Each wheel of a 20 t rail cart turns between two bearing housings, which hang in a step of the frame.

Datum: bearing axis and mid-width; x to the cart's end, y up.
- Roller bearing 140 mm outside, 33 wide. In half of the housings it must slide endways.
- Two frame tongues, 40 mm wide and 8 high, with 1.5 mm chamfers that leave a face 37 mm wide, locate the housing: one faces down at y = 100, from x = -50 to 170, the other faces the axle at x = -95, from y = -124 to 96. These faces allow for 2 mm of shim; 0 to 4 may be used.
- One M20 bolt per tongue, at x = 148 and y = -102.
- A cover on each side: six M8 screws on a 166 mm circle, 12 mm thick.
- The wheel's side is 55 mm from mid-width.
- Load 87 kN upward. Greased in place, amid dirt.
- 480 a year.

The two seats ask for an angle-shaped body round a bore, which suits a sand casting. Ductile iron takes shocks from rail joints better than grey iron. The parting line runs through mid-width, with 1.5° draft and 3 mm of stock on machined faces.

Grooves 40.5 mm wide and 7 deep fit over the tongues. Being 1 mm shallower than the tongue is high, they always seat on their floor, even without a shim. The upper seat bears about 11 MPa on average and up to 31 at x = -50, since the load passes near that end. Between seat and bore there are 28 mm of iron.

The body is 62 mm wide, so with its cover it stays 12 mm off the wheel. The bore is 140.04 mm, which lets the bearing slide. The upper foot has a 24 mm clearance hole, the rear leg an M20 thread. A grease nipple screws in at the bottom.

The model, in build123d:

```python
"""Bearing housing."""

import math
from build123d import *

TREAD_D = 350
FLANGE_H = 20
WHEELBASE = 4600
RAIL_Z = FLANGE_H
AXLE_Y, AXLE_Z = WHEELBASE / 2, RAIL_Z + TREAD_D / 2
STEP_Z = RAIL_Z + 295
STEP_Y = 2185
PAD_W = 40
PAD_T = 20
SHIM_T = 2  # chosen from 0 to 4, for the last trim of the four wheels
ROLLER_BEARING = (80, 140, 33)  # 22216 E: bore, outside, width
HOUSING_BORE = ROLLER_BEARING[1] + 0.04  # G7, so that the outer bearing of each wheel can float
HOUSING_W, HOUSING_R, HOUSING_TOE, HOUSING_HEEL = 62, 100, 175, 125
HOUSING_FOOT, HOUSING_FILLET, HOUSING_STOCK = 32, 10, 3
GROOVE_W, GROOVE_DEEP = PAD_W + 0.5, 7
HOUSING_TOP = STEP_Z - AXLE_Z - PAD_T - SHIM_T + GROOVE_DEEP
HOUSING_BACK = AXLE_Y - STEP_Y - PAD_T - SHIM_T + GROOVE_DEEP
HOUSING_BOLT, TOP_BOLT_AT, BACK_BOLT_AT, BOLT_SPOT_D, BOLT_SPOT_AT = 20, 148, 102, 40, 75
HOUSING_HOLE = 24  # coarse series
NIPPLE_D, NIPPLE_SPOT_D, NIPPLE_SPOT_AT, NIPPLE_DEEP = 10, 16, 98, 8
COVER_PCD = 166
COVER_SCREWS = 6
COVER_SCREW = 8
COVER_TAP_DEEP = 16
DRAFT = 1.5
PITCH = {3: 0.5, 4: 0.7, 5: 0.8, 6: 1, 8: 1.25, 10: 1.5, 12: 1.75, 16: 2, 20: 2.5}
UP = (Align.CENTER, Align.CENTER, Align.MIN)
DOWN = (Align.CENTER, Align.CENTER, Align.MAX)


def tan(degrees):
    return math.tan(math.radians(degrees))


def on_circle(pcd, count, start=0, centre=(0, 0)):
    angles = [math.radians(start + 360 * k / count) for k in range(count)]
    return [(centre[0] + pcd / 2 * math.cos(a), centre[1] + pcd / 2 * math.sin(a)) for a in angles]


def at_height(points, z):
    return [(x, y, z) for x, y in points]


def outline(points, plane=Plane.XY):
    """A closed outline; a third number rounds that corner."""
    with BuildSketch(plane) as sketch:
        with BuildLine():
            Polyline(*[p[:2] for p in points], close=True)
        make_face()
        for x, y, radius in [p for p in points if len(p) == 3]:
            fillet(sketch.vertices().sort_by_distance((x, y, 0))[0], radius)
    return sketch.sketch


def half_section(points):
    """Radius and height, to be revolved about z."""
    return outline(points, Plane.XZ)


def tapped(d, deep):
    """A blind tapped hole down from z = 0: the thread, then the tap drill three pitches further, to its point."""
    r, end = (d - PITCH[d]) / 2, deep + 3 * PITCH[d]
    with BuildPart(mode=Mode.PRIVATE) as hole:
        revolve(half_section([(0, 0), (d / 2, 0), (d / 2, -deep), (r, -deep), (r, -end), (0, -end - r * tan(20))]), Axis.Z)
    return hole.part


def housing_casting():
    """As it leaves the sand, but for the cored bore, which is left solid here. Parted at its middle: x points to the cart's end, y up."""
    top, back = HOUSING_TOP + HOUSING_STOCK, HOUSING_BACK + HOUSING_STOCK
    sole, heel = HOUSING_TOP - HOUSING_FOOT, HOUSING_FOOT - HOUSING_BACK
    with BuildPart(mode=Mode.PRIVATE) as casting:
        with BuildSketch() as plan:
            Circle(HOUSING_R)
            add(outline([(-back, top), (-back, -HOUSING_HEEL, 4), (heel, -HOUSING_HEEL, 4), (heel, 0), (HOUSING_R - 15, 0), (HOUSING_R - 15, sole),
                         (HOUSING_TOE, sole, 4), (HOUSING_TOE, top, 4)]))
            for inside in ((heel, -HOUSING_R + 25), (HOUSING_R - 15, sole)):
                fillet(plan.vertices().sort_by_distance((*inside, 0))[0], HOUSING_FILLET)
        extrude(amount=HOUSING_W / 2 + HOUSING_STOCK, taper=DRAFT)
        mirror(about=Plane.XY)
    return casting.part


COVER_HOLES = on_circle(COVER_PCD, COVER_SCREWS, 30)

w, r = HOUSING_W / 2, HOUSING_BORE / 2
with BuildPart() as housing:
    add(housing_casting())
    with Locations((-HOUSING_BACK, HOUSING_TOP, 0)):
        Box(400, 400, HOUSING_W, align=(Align.MIN, Align.MAX, Align.CENTER), mode=Mode.INTERSECT)  # the machined faces
    revolve(half_section([(0, -w), (r + 1, -w), (r, 1 - w), (r, w - 1), (r + 1, w), (0, w)]), Axis.Z, mode=Mode.SUBTRACT)
    with Locations((0, HOUSING_TOP, 0)):
        Box(400, 2 * GROOVE_DEEP, GROOVE_W, mode=Mode.SUBTRACT)
    with Locations((-HOUSING_BACK, 0, 0)):
        Box(2 * GROOVE_DEEP, 400, GROOVE_W, mode=Mode.SUBTRACT)
    with Locations(Location((TOP_BOLT_AT, BOLT_SPOT_AT, 0), (90, 0, 0))):
        Cylinder(BOLT_SPOT_D / 2, 10, align=UP, mode=Mode.SUBTRACT)
        Cylinder(HOUSING_HOLE / 2, HOUSING_FOOT, align=DOWN, mode=Mode.SUBTRACT)
    with Locations(Location((-HOUSING_BACK, -BACK_BOLT_AT, 0), (0, 90, 0))):
        Cylinder(HOUSING_BOLT / 2, HOUSING_FOOT + 8, align=UP, mode=Mode.SUBTRACT)
    with Locations(Location((0, -NIPPLE_SPOT_AT, 0), (90, 0, 0))):
        Cylinder(NIPPLE_SPOT_D / 2, 10, align=UP, mode=Mode.SUBTRACT)
        Cylinder(NIPPLE_D / 2, NIPPLE_DEEP, align=DOWN, mode=Mode.SUBTRACT)
        Cylinder(NIPPLE_D / 2 - 0.5, HOUSING_R - r + 5, align=DOWN, mode=Mode.SUBTRACT)  # feeds the groove in the outer ring
    for turn in (0, 180):
        with Locations(Rot(turn, 0, 0)), Locations(*at_height(COVER_HOLES, w)):
            add(tapped(COVER_SCREW, COVER_TAP_DEEP), mode=Mode.SUBTRACT)

result = housing.part
```
